- Press a TO-220 regulator flat on its heat sink with 10 to 50 N for the life of the board.
- Datum: sink face y = 0, board z = 0, regulator on the −y side.
- The regulator's tab is 1.3 mm thick and ends at z = 19. Its case, 10.1 mm wide, runs from z = 3.8 to 12.5 with its front at y = −4.5. It is slid in from below after the clip is fitted.
- The sink wall is 1.21 mm thick, with a 2.1 mm hole at z = 25.1 and a window 9.9 mm wide from z = 28.3 to 32.1.
- The sink's side walls stand at x = ±13.2.
- Temperature: about 75 °C, continuous.
- Quantity: 2,000 a year.

One rivet through the given hole would let a strip swivel, so its top end hooks through the window with 0.2 mm of play a side. From the rivet the strip arches over the tab and comes back to touch the case at about z = 9.8, a little above the middle of its height. Below that the tail turns away, so the regulator pushes the clip open as it slides up.

I use 301 spring stainless, 0.61 × 9.5 mm, laser-cut and formed at 2.5 mm inside radius to keep the bends from cracking. The shape given is the fitted one; to give preload, only the bend at the front of the arch is closed further. Closing the one just below the rivet would draw the strip off the case. I aim for about 24 N, to be tested. The weakest section is at the rivet hole: 24 × 15.3 / (7.4 × 0.61² / 6) = 800 MPa, so the strip must be in a hard temper.

CAD program (build123d, mm):

```python
"""Spring clip."""

from build123d import *

CLIP_T, CLIP_W, CLIP_R, CLIP_RIVET_Z = 0.61, 9.5, 2.5, 25.1
CLIP_PATH = [(3.8, 31), (-CLIP_T / 2, 31), (-CLIP_T / 2, 21), (-8.5, 19), (-4.42, 9.5), (-7.2, 5.5)]  # y, z
RIVET_HOLE = 2.1


def bent_section(path, thickness, radius):
    with BuildSketch() as section:
        with BuildLine():
            FilletPolyline(path, radius=radius + thickness / 2)
        trace(line_width=thickness)
    return section.sketch


with BuildPart() as clip:
    extrude(Plane.YZ * bent_section(CLIP_PATH, CLIP_T, CLIP_R), CLIP_W / 2, both=True)
    with BuildSketch(Plane.XZ), Locations((0, CLIP_RIVET_Z)):
        Circle(RIVET_HOLE / 2)
    extrude(amount=CLIP_T, mode=Mode.SUBTRACT)

result = clip.part
```
